A child's finger presses this in the back of a toy robot to release what hangs below. It moves a latch 2.5 mm, against a spring of 2.1 to 3.2 N. Distances run outward from the toy's axis: the shell's inside is at about 23.7 mm and its outside at 25.2 mm, with an oblong hole of 11.45 by 6.45 mm. The latch is a flat slider 1.5 mm thick with a tongue 6.3 mm wide, in line with the hole's middle, which ends at 25.8 mm. The slider itself is 10 mm wide and ends at 21.8 mm, in a shoulder on each side of the tongue that takes the button's push. The button has to stay in the toy for good, and should still stand out of the shell when fully pressed. We make 200,000 toys a year, each with one.

Full travel sets the length. The outer end stands at 28.6 mm, 3.4 mm out of the shell, and so is still 0.9 mm proud after 2.5 mm. The body is 11 by 6 mm, which leaves about 0.2 mm all round in the hole, and its outer edge is rounded for the finger.

A flange at the inner end, 1 mm wider all round and 1.2 mm thick, can't pass the hole. Once the shell is on, the button is captive, so it needs neither clip nor cement. It simply slides onto the latch's tongue, in a slot 6.5 mm wide, 1.7 mm high and 4.2 mm deep, and the latch's spring returns both.

As one piece with the latch, it would have to share that part's material and colour. As a separate ABS moulding it can match the trim. It is pulled along its travel, and the gate sits on the flange, out of sight.

The part in OpenSCAD (millimetres):

```openscad
// Button. z runs from its inner end to the back.

$fn = 96;

DRAFT = 0.7;
RIB = 1.2;
SLIP = 0.1;  // a side, where one moulding is laid into another
LATCH_T = 1.5;
BUTTON_W = 11;
BUTTON_H = 6;
BUTTON_Y = [21.8, 28.6];
BUTTON_TONGUE = 6.5;
BUTTON_FLANGE = 1;
BUTTON_ROUND = 1.2;

eps = 0.01;

// A box between pairs of coordinates.
module block(x, y, z) {
    translate([min(x), min(y), min(z)])
        cube([abs(x[1] - x[0]), abs(y[1] - y[0]), abs(z[1] - z[0])]);
}

// The hull of a round child set at both ends of a slot.
module slot_ends(width, height) {
    hull()
        for (side = [-1, 1])
            translate([side * (width - height) / 2, 0, 0])
                children();
}

// A round post with its wall leaning in and its top edge rounded.
module drafted_post(r, h, round_r, draft = DRAFT) {
    steps = 24;
    zc = h - round_r;
    xc = r - zc * tan(draft) - round_r / cos(draft);
    rotate_extrude()
        polygon(concat(
            [[0, 0], [r, 0]],
            [for (i = [0 : steps])
                let (a = draft + (90 - draft) * i / steps)
                [xc + round_r * cos(a), zc + round_r * sin(a)]],
            [[0, h]]
        ));
}

module button() {
    difference() {
        union() {
            slot_ends(BUTTON_W, BUTTON_H)
                drafted_post(BUTTON_H / 2, BUTTON_Y[1] - BUTTON_Y[0], BUTTON_ROUND);
            // The flange keeps it captive behind the shell, on the latch's tongue
            slot_ends(BUTTON_W + 2 * BUTTON_FLANGE, BUTTON_H + 2 * BUTTON_FLANGE)
                cylinder(r = BUTTON_H / 2 + BUTTON_FLANGE, h = RIB);
        }
        block([-BUTTON_TONGUE / 2, BUTTON_TONGUE / 2],
              [-LATCH_T / 2 - SLIP, LATCH_T / 2 + SLIP],
              [-eps, 4.2]);
    }
}

button();
```
